A hand-cranked fruit crusher has two rollers in an open-bottomed housing, and this is the long upright wall on either side of them. Measured from the top of the frame tube it stands on and from its own inner face, the nearest roller's axis is 23 mm up and 44 mm in, and the ridges sweep a 40.5 mm radius. The tube is 30 mm wide, starts flush with the inner face and has one 6.6 mm hole at mid-length, 15 mm out. End walls 160 mm wide join at both ends, with outer faces 299 mm apart. The hopper's vertical tab lies against the inner face with 6.6 mm holes 85 mm either side of the middle, 103 mm up, and its slope begins at 127 mm. A full hopper puts about 210 N on the two walls together. It is wet with fruit juice and hosed down; 4,000 a year.

The wall has to guide fruit, carry half the hopper and stand on a tube, so one folded sheet does all three. I use 1.5 mm DC01, laser cut and folded once, then welded to the end walls and coated with food-grade powder. At 4,000 a year this needs no press tool.

The upright is 299 mm long, flush with the end walls' outer faces. It ends 119 mm above the tube, 8 mm short of the hopper's slope. Its inner face stays flat, 3.5 mm from a passing ridge. When a hollow between two of the roller's six ridges faces the wall, the gap opens to 8 mm, so whole grapes can't slip past, but currants and other berries under 8 mm can. The foot folds outward, away from the fruit, and covers the tube's full 30 mm.

The one hole in the foot and the two for the hopper are 8 mm for M6. That takes up welding distortion against the neighbours' 6.6 mm holes, and a flanged bolt head still covers them.

The part in FreeCAD (millimetres):

```python
"""Housing wall, lying on its inner face (z = 0) with its top edge toward +Y.

y = 0 is the upper end of the bend, 3 mm above the top of the tube.
HOUSING_TOP and HOPPER_BOLT_Z are heights above the tube's underside.
"""

import math
import FreeCAD as App
import Part
from FreeCAD import Vector

M6_LOOSE = 8
TUBE_W = 30
TUBE_H = 20
RAIL_GAP = 300
PLATE, PLATE_R = 1.5, 1.5
HOUSING_L = RAIL_GAP - 1
HOUSING_TOP = 139
WALL_BASE = TUBE_H + PLATE + PLATE_R
HOPPER_BOLT_X, HOPPER_BOLT_Z = 85, 123

wall_h = HOUSING_TOP - WALL_BASE
root = PLATE + PLATE_R
diagonal = math.sqrt(0.5)


def point(y, z):
    return Vector(-HOUSING_L / 2, y, z)


# Bent profile: wall along Y, foot standing up along Z
wall = Part.makePolygon([point(0, 0), point(wall_h, 0), point(wall_h, PLATE), point(0, PLATE)])
inner_bend = Part.Arc(
    point(0, PLATE),
    point(-PLATE_R * diagonal, root - PLATE_R * diagonal),
    point(-PLATE_R, root),
).toShape()
foot = Part.makePolygon(
    [point(-PLATE_R, root), point(-PLATE_R, TUBE_W), point(-root, TUBE_W), point(-root, root)]
)
outer_bend = Part.Arc(
    point(-root, root),
    point(-root * diagonal, root - root * diagonal),
    point(0, 0),
).toShape()
profile = Part.Wire(wall.Edges + [inner_bend] + foot.Edges + [outer_bend])
folded = Part.Face(profile).extrude(Vector(HOUSING_L, 0, 0))

# Rounded corners of the foot
corners = [
    e for e in folded.Edges
    if e.BoundBox.ZMin > TUBE_W - 0.01 and e.BoundBox.XLength < 0.01
]
folded = folded.makeFillet(2, corners)

# Hopper bolt holes in the wall
for x in (HOPPER_BOLT_X, -HOPPER_BOLT_X):
    folded = folded.cut(
        Part.makeCylinder(M6_LOOSE / 2, PLATE, Vector(x, HOPPER_BOLT_Z - WALL_BASE, 0))
    )

# Hole in the foot for the bolt into the frame tube
folded = folded.cut(
    Part.makeCylinder(M6_LOOSE / 2, root, Vector(0, 0, TUBE_W / 2), Vector(0, -1, 0))
)

result = folded
Part.show(result)
```
